- Purpose: brace a lengthwise girder against the side member of a welded steel carriage, close to its rack drive.
- Datum: the girder's outboard face, at mid-height. The side member's inboard face is parallel to it, 217 mm away. Both members are 40 mm high.
- On the same line a 40 mm square brace meets the girder's other face.
- The drive pushes with 2,000 N at most. Its 20° teeth press the gears apart, which sends at most 730 N along this strut.
- Below, there are 30 mm of free height down to fixed cross bars.
- Salt spray; the carriage's mass counts.
- Quantity: 5 a year.

At 730 N over 217 mm, strength decides nothing. What remains is to keep it light and easy to weld. I use 40 × 40 mm steel tube with a 1.5 mm wall. Its section is 225 mm², so the stress is about 3 MPa. It weighs 0.4 kg.

The outside size is 40 mm so that the strut lies flush with the girder and the side member, and lines up with the brace on the girder's far side. The force then passes straight through. Both ends are sawn square and welded, which also closes the tube against spray. Steel is given by the frame it is welded to.

The model, in build123d:

```python
"""Outer strut."""

from collections import namedtuple
from functools import cache
from math import radians, tan
from build123d import *

X = Vector(1, 0, 0)
Stock = namedtuple("Stock", "type w h wall r", defaults=(0, 0))
TUBE = 40
HALF = TUBE / 2
BRACE_TUBE = Stock("box", TUBE, TUBE, 1.5, 3)
SLOT_W, SLOT_LIP, SLOT_ROOM, SLOT_SHOULDER, SLOT_DEPTH, SLOT_FLOOR = 8.2, 4.3, 20, 8.2, 12.2, 12
PROFILE_CORE, PROFILE_VOID, PROFILE_VOID_R, PROFILE_VOID_AT = 6.8, 6.8, 2, 15
CAR_Y = 627
GIRDER_Y = 350


@cache
def section(stock):
    with BuildSketch() as cut:
        if stock.type == "rect":
            Rectangle(stock.w, stock.h)
        elif stock.type == "box":
            RectangleRounded(stock.w, stock.h, stock.r)
            RectangleRounded(stock.w - 2 * stock.wall, stock.h - 2 * stock.wall, stock.r - stock.wall, mode=Mode.SUBTRACT)
        elif stock.type == "channel":
            Rectangle(stock.w, stock.h, align=(Align.CENTER, Align.MIN))
            with Locations((0, stock.wall)):
                Rectangle(stock.w - 2 * stock.wall, stock.h, align=(Align.CENTER, Align.MIN), mode=Mode.SUBTRACT)
        elif stock.type == "profile":
            RectangleRounded(stock.w, stock.h, stock.r)
            Circle(PROFILE_CORE / 2, mode=Mode.SUBTRACT)
            with GridLocations(2 * PROFILE_VOID_AT, 2 * PROFILE_VOID_AT, 2, 2):
                RectangleRounded(PROFILE_VOID, PROFILE_VOID, PROFILE_VOID_R, mode=Mode.SUBTRACT)
            flank = [(0, SLOT_W), (SLOT_LIP, SLOT_W), (SLOT_LIP, SLOT_ROOM), (SLOT_SHOULDER, SLOT_ROOM), (SLOT_DEPTH, SLOT_FLOOR)]
            with PolarLocations(HALF, 4):
                Polygon(*[(-d, w / 2) for d, w in flank], *[(-d, -w / 2) for d, w in flank[::-1]], align=None, mode=Mode.SUBTRACT)
        else:
            Circle(stock.w / 2)
            if stock.wall:
                Circle(stock.w / 2 - stock.wall, mode=Mode.SUBTRACT)
    return cut.sketch


def bar(stock, length, start=(0, 0), end=(0, 0)):
    """A sawn length along x from 0; start and end are each a mitre (over y) and a bevel (over z)."""
    spare = stock.w if any(start + end) else 0
    extrude(Plane.YZ.offset(-spare) * section(stock), length + 2 * spare, dir=X)
    if spare:
        for x, (mitre, bevel), keep in ((0, start, Keep.TOP), (length, end, Keep.BOTTOM)):
            split(bisect_by=Plane((x, 0, 0), z_dir=(1, -tan(radians(mitre)), -tan(radians(bevel)))), keep=keep)


with BuildPart() as tube:
    bar(BRACE_TUBE, CAR_Y - GIRDER_Y - 1.5 * TUBE)

result = tube.part
```
